- An arm that a customer pushes onto a micro servo to move one control rod.
- Shaft end: 20 spline teeth with 30° flanks, 3.9 mm over tips, 3.4 over roots, standing 2.7 mm out of the case. An M1.6 x 3 screw, head 2.8 mm, goes into its centre; the thread is 2.8 mm deep.
- Rod: 0.7 mm wire, hooked in at 7, 9.5 or 12 mm from the axis, to choose the throw.
- Torque: 0.023 N m in normal work, 0.09 N m at a stall.
- Fitted and removed by hand, without slop, and swapped often.
- Used outdoors, in dry and damp air.
- 60,000 a year.

A hand-fitted spline without slop needs a material that gives a little, so the arm is PA6, injection moulded. The socket is 0.003 mm tight on each flank and clear at tips and roots, with a 0.3 mm lead-in.

The hub is 5.7 mm across and 3.3 mm high. Its socket is 2.4 mm deep, so the shaft's end meets the floor before the hub touches the case. Through the 0.9 mm floor the screw enters 2.1 mm of thread.

The arm is 3.2 mm wide and 0.9 mm thick. The worst case is a stall with the rod at 12 mm: 7.5 N x 9.15 mm / 1.54 mm³ = 45 MPa at the hub. Damp nylon yields near that, so a stall is the limit; normal work gives 11 MPa.

Link holes of 0.8 mm let the wire turn. The end reaches 13.8 mm, which leaves 1.4 mm beyond the last hole.

The part in CadQuery (millimetres):

```python
"""Single horn, lying on its outer face: the screw's head sits on z = 0, and the socket for the shaft opens upward."""

from math import acos, cos, pi, radians, sin, tan
import cadquery as cq

DRAFT = 0.5
INSIDE_R = 0.2
DEDENDUM = 1.25
BREAK = 0.05
SPLINE = (0.2, 20, -0.25, 3.9, 0.01)  # 20 teeth, 3.9 across, matched with the horns
SPLINE_ANGLE = 30
HORN_HUB_D, HORN_H, HORN_T, HORN_ARM_W = 5.7, 3.3, 0.9, 3.2
HORN_SCREW_HOLE, HORN_LEAD_IN, LINK_HOLE, EJECTOR_D, MARK_DEPTH = 1.7, 0.3, 0.8, 2, 0.05
HORN_GRIP, HORN_GAP = 0.003, 0.02  # a thumb's push fit: tight on each flank of the spline, clear at tips and roots
LINK_RADII, EJECTOR_R = (7, 9.5, 12), 4.4
SINGLE_REACH = 13.8


def lean(height):
    """How far a drafted wall leans over that height."""
    return height * tan(radians(DRAFT))


def teeth(plane, gear, angle, thinner=0, grow=0):
    """The outline of an involute spline with a tooth on +x; grow moves tips and roots outward."""
    module, count, shift, outside, backlash = gear
    pitch_r = module * count / 2
    base_r = pitch_r * cos(radians(angle))
    root_r, tip_r = pitch_r - module * (DEDENDUM - shift) + grow, outside / 2 + grow
    flank_r = root_r + (tip_r - root_r) * 0.5 ** 1.4
    thick = module * (pi / 2 + 2 * shift * tan(radians(angle))) - backlash - thinner

    def involute(a):
        return tan(a) - a

    def at(r, side, turn=0):
        half = thick / (2 * pitch_r) + involute(radians(angle)) - involute(acos(min(base_r / r, 1)))
        return r * cos(turn + side * half), r * sin(turn + side * half)

    outline = plane.moveTo(*at(root_r, -1))
    for k in range(count):
        turn = 2 * pi * k / count
        outline = (
            outline
            .threePointArc(at(flank_r, -1, turn), at(tip_r, -1, turn))
            .threePointArc(at(tip_r, 0, turn), at(tip_r, 1, turn))
            .threePointArc(at(flank_r, 1, turn), at(root_r, 1, turn))
            .threePointArc(at(root_r, 0, turn + pi / count), at(root_r, -1, turn + 2 * pi / count))
        )
    return outline.close()


def cone(bottom_r, top_r, height, z=0):
    return cq.Workplane(obj=cq.Solid.makeCone(bottom_r, top_r, height, pnt=cq.Vector(0, 0, z)))


def arm(height):
    return cq.Workplane("XY").moveTo(SINGLE_REACH / 2, 0).slot2D(SINGLE_REACH, HORN_ARM_W).extrude(height)


hub = cone(HORN_HUB_D / 2, HORN_HUB_D / 2 - lean(HORN_H), HORN_H).faces(">Z").edges().fillet(INSIDE_R)

# blend at the root of the hub, as far as the arms reach
blend_r = HORN_HUB_D / 2 + INSIDE_R - BREAK
blend = cone(blend_r, blend_r - INSIDE_R, INSIDE_R, HORN_T).intersect(arm(HORN_H))

socket = teeth(
    cq.Workplane("XY", origin=(0, 0, HORN_T)), SPLINE, SPLINE_ANGLE, thinner=2 * HORN_GRIP, grow=HORN_GAP
).extrude(HORN_H - HORN_T)
lead_in = cone(SPLINE[3] / 2 - HORN_LEAD_IN, SPLINE[3] / 2 + BREAK, HORN_LEAD_IN, HORN_H - HORN_LEAD_IN)

screw_hole = cq.Workplane("XY").circle(HORN_SCREW_HOLE / 2).extrude(HORN_T)
link_holes = cq.Workplane("XY").pushPoints([(r, 0) for r in LINK_RADII]).circle(LINK_HOLE / 2).extrude(HORN_T)
mark = cq.Workplane("XY", origin=(EJECTOR_R, 0, HORN_T)).circle(EJECTOR_D / 2).extrude(-MARK_DEPTH)

result = (
    arm(HORN_T)
    .union(hub)
    .union(blend)
    .cut(socket)
    .cut(lead_in)
    .cut(screw_hole)
    .cut(link_holes)
    .cut(mark)
)
```
